A vise's swivel is locked by a round nut, 14 mm across, and this lever turns it. Dimensions are from the hinge pin's axis.

- Hinge: 3 mm pin across a 4.5 mm fork in the nut. The fork's floor is 8.1 mm below the pin.
- Travel: the body is 13.5 mm from the nut's axis, so the lever must flip over the top of the nut between part turns.
- At rest it hangs on the rim of the fork's floor. The vise's foot lies 26.5 mm below the pin and must not be touched.
- Load: up to 150 N sideways at the tip, by hand.
- Wanted: as much leverage as the room allows, and no sharp ends.
- 5,000 a year, for garage use.

Leverage wants length, and the foot limits it. A 7 mm rod resting on the fork's rim hangs 30° below level. At 44 mm its lowest corner is about 25 mm below the pin, which leaves some 1.5 mm over the foot.

I make it from drawn C45 rod, cut off with 0.5 mm chamfers and nickel plated. Two milled flats leave a 4.2 mm tongue, free in the 4.5 mm fork. They run out in 3 mm radii beyond the nut's rim, so there is no sharp step where the lever bends. The tongue ends 4.5 mm past the pin and clears the fork's floor as it turns. The hole is 3.2 mm for a loose hinge.

The tongue is the weak place: 150 N × 37 mm gives 5.6 N m at the rim, about 310 MPa across its thin side. Drawn C45 carries that without hardening.

The model, in CadQuery:

```python
"""Lock lever. Along +x from its pin hole."""

import cadquery as cq

LEVER_EDGE = 0.5
LEVER_D, LEVER_L, LEVER_HOLE = 7, 44, 3.2
TONGUE_T, TONGUE_L, TONGUE_TIP, TONGUE_R = 4.2, 12, 4.5, 3

lever = (
    cq.Workplane("YZ", origin=(-TONGUE_TIP, 0, 0))
    .circle(LEVER_D / 2)
    .extrude(TONGUE_TIP + LEVER_L)
    .edges("%CIRCLE")
    .chamfer(LEVER_EDGE)
)

relief = (
    cq.Workplane("XY")
    .box(LEVER_L, LEVER_D + 1, 2 * LEVER_D)
    .edges("|Z")
    .fillet(TONGUE_R)
    .translate((TONGUE_L - LEVER_L / 2, TONGUE_T / 2 + (LEVER_D + 1) / 2, 0))
)
lever = lever.cut(relief).cut(relief.mirror("XZ"))

pin_hole = cq.Workplane("XZ").circle(LEVER_HOLE / 2).extrude(LEVER_D, both=True)
lever = lever.cut(pin_hole)

result = lever
```
